The transfer station of a plate store hangs on the base's rear wall, which is only 1.5 mm steel and would flex. We need a piece inside the base that ties the station to the 10 mm aluminium deck above.

Zero is on the deck's underside, at the wall's inner face, on the station's centre line.
- Deck: two M4 countersunk screws come down through it, 55 mm left and right, 10 mm from the wall; they reach 6 mm below the deck.
- Station: two M4 screws come through the wall, 18 mm left and right, 30 mm down, and reach 7.7 mm past it. Its bracket covers the wall from 8 to 52 mm down.
- Room: the deck opens for a lift 21.5 mm in front of the wall, and a cable's grommet in the wall begins 61.5 mm down. On one side the base's folded rim, just under the deck, begins 66.1 mm from the centre line.

The station with a plate weighs 10 N and acts at most 70 mm outside the wall. Dry room air, 150 a year.

The wall should only be clamped, with the load going to the deck. A plain block does that: 6061 flat bar of 20 x 50 mm, sawn to 130 mm, then drilled and tapped. All its faces are stock faces or saw cuts.

The 50 mm side stands upright against the wall. It backs 42 of the 44 mm that the bracket covers, so the sheet is held between two stiff parts.

The 20 mm thickness fits under the 21.5 mm of deck between wall and opening. It also sets the lever against tipping, because the block bears on the deck along its front edge, 10 mm from the deck screws. The load acts 91.5 mm from that edge, so the two screws pull with 10 x 91.5 / 10 = 92 N together, little for M4.

The threads are M4, 8 mm deep on top and 10 mm deep at the back, a little more than the screws reach.

CAD program (build123d, mm):

```python
"""Station anchor; the origin is on the deck's underside, 10 mm in front of the wall's inner face, and y points to the wall."""

from math import cos, radians, sin
from build123d import *

REAR = 342
SHEET = 1.5  # thickness and inside bend radius
BASE_TOP = 119
STATION_Z = 89
STATION_PITCH = 36
ANCHOR_L, ANCHOR_T, ANCHOR_H, ANCHOR_HOLES = 130, 20, 50, (-55, 55)
STATION = 47
SWIVEL_R = 340
SWIVEL_AT = (SWIVEL_R * cos(radians(STATION)), SWIVEL_R * sin(radians(STATION)))
THREAD_PITCH = {2: 0.4, 3: 0.5, 4: 0.7, 5: 0.8, 6: 1}
DOWN = (Align.CENTER, Align.CENTER, Align.MAX)
Y = Vector(0, 1, 0)
Z = Vector(0, 0, 1)


def facing(point, way):
    return Location(Plane(point, z_dir=way))


def drill(points, d, depth, way=Z):
    """Holes into a face that looks toward way."""
    with Locations(*[facing(p, way) for p in points]):
        Cylinder(d / 2, depth, align=DOWN, mode=Mode.SUBTRACT)


def tap(points, m, depth, way=Z):
    drill(points, m, depth, way)
    drill(points, m - THREAD_PITCH[m], depth + 3 * THREAD_PITCH[m], way)


def station_screws():
    return [(SWIVEL_AT[0] + k * STATION_PITCH / 2, REAR, STATION_Z) for k in (-1, 1)]


ANCHOR = Pos(SWIVEL_AT[0], REAR - SHEET - ANCHOR_T / 2, BASE_TOP)

with BuildPart() as anchor:
    Box(ANCHOR_L, ANCHOR_T, ANCHOR_H, align=DOWN)
    tap([(x, 0, 0) for x in ANCHOR_HOLES], 4, 8)
    tap([Vector(p) - ANCHOR.position - SHEET * Y for p in station_screws()], 4, 10, Y)

result = anchor.part
```
